Two seams of a waterproof servo each need a static seal, which makes 60,000 a year. At each seam the seal lies round a locating lip of 33.7 x 12.7 mm with 1.15 mm corner radii, in a rebate 0.72 mm wide and 0.74 mm high once the plastic parts have closed hard on each other. Four screws of about 100 N each close both seams together, the mouldings vary by a good part of a tenth of a millimetre or more, and the servo must stand 1 m of water for half an hour.

The rebate is about as wide as it is high, and that rules out a round cord: one that fits the 0.72 mm width would be lower than 0.74 mm and never touch both faces. So the section is an upright slot shape, 0.5 mm wide and 1 mm high with round crests. Closing squeezes it by 0.26 mm, or 26%, to outlast the scatter of the mouldings. It fills 84% of the rebate, so the rubber has somewhere to go and the plastic can still close.

The ring runs along the middle of the rebate, 0.11 mm clear of the lip, so it drops on easily and the lip keeps it in place. Soft silicone of 40 Shore A keeps the closing force low for four small screws. It is compression moulded in a tool that parts at half its height, where the flash stays clear of both sealing crests.

The model, in FreeCAD:

```python
"""Seam gasket."""

import FreeCAD as App
import Part
from FreeCAD import Vector

LENGTH = 36
WIDTH = 15
WALL = 1.1
ROOM_L, ROOM_W, ROOM_R = LENGTH - 2 * WALL, WIDTH - 2 * WALL, 1.2
LIP_PLAY = 0.05
LIP_L, LIP_W, LIP_R = ROOM_L - 2 * LIP_PLAY, ROOM_W - 2 * LIP_PLAY, ROOM_R - LIP_PLAY
GASKET_W = 0.5
GASKET_H = 1
GLAND_W = 0.72

Z_AXIS = Vector(0, 0, 1)

# centres of the outline's corner arcs
corner_r = LIP_R + GLAND_W / 2
corner_x = (LIP_L + GLAND_W) / 2 - corner_r
corner_y = (LIP_W + GLAND_W) / 2 - corner_r

# upright slot section, at the end of the long side
x = corner_x
y = (LIP_W + GLAND_W) / 2
r = GASKET_W / 2
h = GASKET_H / 2 - r
section = Part.Face(Part.Wire([
    Part.LineSegment(Vector(x, y + r, -h), Vector(x, y + r, h)).toShape(),
    Part.Arc(Vector(x, y + r, h), Vector(x, y, h + r), Vector(x, y - r, h)).toShape(),
    Part.LineSegment(Vector(x, y - r, h), Vector(x, y - r, -h)).toShape(),
    Part.Arc(Vector(x, y - r, -h), Vector(x, y, -h - r), Vector(x, y + r, -h)).toShape(),
]))

# half of the loop: long side, corner, short side, corner
long_side = section.extrude(Vector(-2 * corner_x, 0, 0))

corner_start = section.translated(Vector(-2 * corner_x, 0, 0))
corner_centre = Vector(-corner_x, corner_y, 0)
corner_1 = corner_start.revolve(corner_centre, Z_AXIS, 90)

short_start = corner_start.rotated(corner_centre, Z_AXIS, 90)
short_side = short_start.extrude(Vector(0, -2 * corner_y, 0))

short_end = short_start.translated(Vector(0, -2 * corner_y, 0))
corner_2 = short_end.revolve(Vector(-corner_x, -corner_y, 0), Z_AXIS, 90)

half = [long_side, corner_1, short_side, corner_2]
other_half = [s.rotated(Vector(0, 0, 0), Z_AXIS, 180) for s in half]

gasket = half[0].multiFuse(half[1:] + other_half).removeSplitter()

result = gasket
Part.show(result)
```
